Each time a gripper lets go, a 0.31 kg piston arrives at the rear of its cylinder at up to 0.25 m/s and is then pressed there with as much as 1,274 N. This part, of which 1,200 a year are needed, softens the landing: it lies on a flat aluminium step 30.4 mm across, round a post 18.6 mm wide and 1.2 mm high, and the piston's flat floor is to come to rest 1.5 mm above the step, with metal meeting metal 0.3 mm later. Air enters the cylinder outside the step and must also reach the room round the post, in grease and at 5 to 70 °C.

The landing is light, 0.5 × 0.31 × 0.25² = 0.01 J, so the steady load decides. A ring 30 mm outside and 19 mm inside fills the step and clears the post by 0.2 mm. It offers about 407 mm², which means 3.1 MPa at full force.

NBR of 80 Shore A carries that and stands grease. At 1.5 mm it is a standard sheet thickness and sets the piston's rest position directly. The metal behind it limits the squeeze to 0.3 mm, a fifth of its thickness.

A closed ring would seal against the piston and trap air round the post. One slit, 3 mm wide, lets air out on landing and back in for the next stroke. A single steel rule cuts the whole outline, slit included, from sheet, and the part is bonded to the step.

CAD program (CadQuery, mm):

```python
"""Rear damper."""

import cadquery as cq

DAMPER_T = 1.5
REAR_DAMPER = (19, 30)
DAMPER_SLIT = 3  # vents the room inside the rear damper

ring = (
    cq.Workplane("XY")
    .circle(REAR_DAMPER[1] / 2)
    .circle(REAR_DAMPER[0] / 2)
    .extrude(DAMPER_T)
)
slit = cq.Workplane("XY").box(
    REAR_DAMPER[1], DAMPER_SLIT, DAMPER_T, centered=(False, True, False)
)

result = ring.cut(slit)
```
